On both sides of a drone's camera head a round metal cap has a recess, 70 mm across and 2.5 mm deep, and this part closes it against rain and gives it a smooth outside. The recess's wall is broken by 24 notches, 6 mm wide, which run outward from it on the same floor. On the recess's floor, one cap has four screw heads, 4.5 mm across and 2.5 mm high, on a 24 mm circle, which must stay untouched; the other has only a 9 mm bore in its middle. It carries no load but the airstream at 25 m/s and knocks in handling, at -20 to 55 °C, and 200 go out a year.

A shallow dome sheds water and resists a knock better than a flat disc of the same wall. I sinter it in PA12 and paint it, as 200 small covers a year do not need a mould.

The outside diameter is 69.4 mm, which leaves 0.3 mm all round in the recess for paint and glue. A rim 4 mm wide stands on the floor and carries the bond. That must run unbroken all the way round, since the notches let rain in as far as the rim's foot. It is 2.5 mm high, so the dome starts level with the cap's face and rises 6 mm from there.

The wall is 1.4 mm. Over the screw heads the inside is still about 6 mm above the floor, which clears them by more than 3 mm. The same piece fits both caps, since it needs nothing from the floor but the ring under its rim.

The part in FreeCAD (millimetres):

```python
"""Cap dome. Bonded into a cap's recess, it covers the screw heads or the bore there. z = 0 is the recess's floor."""

import math

import FreeCAD as App
import Part
from FreeCAD import Vector

CAP_T = 4
NOTCH_FLOOR = 1.5
DOME_D = 69.4
DOME_RISE = 6
DOME_WALL = 1.4


def radius_arc(start, end, radius):
    """The short arc in the XZ plane; a positive radius bulges to the left of start -> end."""
    chord = end - start
    sagitta = abs(radius) - math.sqrt(radius ** 2 - (chord.Length / 2) ** 2)
    side = chord.cross(Vector(0, 1, 0)).normalize()
    middle = (start + end) * 0.5 + side * math.copysign(sagitta, radius)
    return Part.Arc(start, middle, end).toShape()


rim, wall, edge = DOME_D / 2, DOME_WALL, CAP_T - NOTCH_FLOOR
radius = (rim ** 2 + DOME_RISE ** 2) / (2 * DOME_RISE)

top = Vector(0, 0, edge + DOME_RISE)
under = Vector(0, 0, edge + DOME_RISE - wall)
outer = Vector(rim, 0, edge)
inner = Vector(rim - 4, 0, edge - 0.2)
foot = Part.makePolygon([outer, Vector(rim, 0, 0), Vector(rim - 4, 0, 0), inner])

profile = Part.Wire(
    [radius_arc(top, outer, radius)]
    + foot.Edges
    + [radius_arc(inner, under, -radius), Part.makeLine(under, top)]
)
dome = Part.Face(profile).revolve(Vector(0, 0, 0), Vector(0, 0, 1), 360)

result = dome
Part.show(result)
```
